- First gear of a small robot's wheel drive, on the motor shaft.
- Shaft: 2.3 mm, knurled. Datum: the motor's mounting face. The shaft ends 12 mm from it, and the motor's boss ends at 2 mm.
- Mating gear: 40 teeth, module 0.8, pressure angle 20°, profile shift −0.4, centre distance 20 mm, teeth from 2.5 to 6.5 mm.
- Ratio: 4 to 1.
- Two screw heads beside the shaft leave a radius of 5.5 mm free, up to 4.1 mm.
- Load: 12 mN m at peak (0.65 N m at the wheel, through 64 to 1 at about 85%), up to 9,500 rpm, both directions.
- Greased, closed case; it should run quietly.
- Quantity: 60,000 a year, two per robot.

A ratio of 4 against 40 teeth means ten teeth. So few would be undercut at the root with standard proportions. A profile shift of +0.4 all but removes that, and it matches the wheel's −0.4, so the centre distance stays at 20 mm.

The load is light: 12 mN m at a 4 mm pitch radius is 3 N. Moulded acetal carries it, runs quietly on its mate and needs no machining.

The tips reach 5 mm radius, 0.5 mm inside the screw heads. The gear is 4.6 mm long, so it overlaps the wheel's 4 mm face at both ends and small errors in pressing it on do no harm. Its bore is 2.25 mm, 0.05 mm under the shaft, and the knurl bites into it. Between bore and tooth root there are 2.2 mm of material to hold that press fit.

The model, in CadQuery:

```python
"""Wheel pinion. z = 0 is its end toward the motor, 2.3 from the motor's mounting face."""

import math
import cadquery as cq

ARM_MODULE = 0.8
ARM_PINION = 10
ARM_FACE = 4
MOTOR_385 = (27.7, 37.8, 10, 2, 2.3, 12, 8, 2.5)


def polar(r, angle):
    return r * math.cos(math.radians(angle)), r * math.sin(math.radians(angle))


def teeth(module, count, shift=0.0):
    """Involute teeth of 20 degrees with 0.2 module of backlash in the pair; one tooth lies on +x."""
    pitch, pressure = module * count / 2, math.radians(20)
    base, root = pitch * math.cos(pressure), pitch - module * (1.25 - shift)
    tip = pitch + module * (shift + (0.85 if shift > 0 else 1))
    involute = lambda a: math.tan(a) - a
    half = lambda r: math.degrees((math.pi / 2 + 2 * shift * math.tan(pressure) - 0.1) / count + involute(pressure) - involute(math.acos(min(base / r, 1))))
    foot = max(base, root)
    flank = (foot, 0.6 * foot + 0.4 * tip, tip)
    step = 360 / count
    outline = cq.Workplane("XY").moveTo(*polar(foot, -half(foot)))
    for k in range(count):
        a = step * k
        up, down = [polar(r, a - half(r)) for r in flank], [polar(r, a + half(r)) for r in flank[::-1]]
        gap = [polar(root, a + half(foot)), polar(root, a + step - half(foot))]
        outline = outline.threePointArc(up[1], up[2]).lineTo(*down[0]).threePointArc(down[1], down[2])
        if foot > root:
            outline = outline.lineTo(*gap[0])
        outline = outline.lineTo(*gap[1])
        if foot > root:
            outline = outline.lineTo(*polar(foot, a + step - half(foot)))
    return outline.close()


PROFILE_SHIFT = 0.4
module = ARM_MODULE
count = ARM_PINION
length = ARM_FACE + 0.6
shaft_d = MOTOR_385[4]

bore = cq.Workplane("XY").circle((shaft_d - 0.05) / 2).extrude(length)
gear = teeth(module, count, PROFILE_SHIFT).extrude(length).cut(bore)

result = gear
```
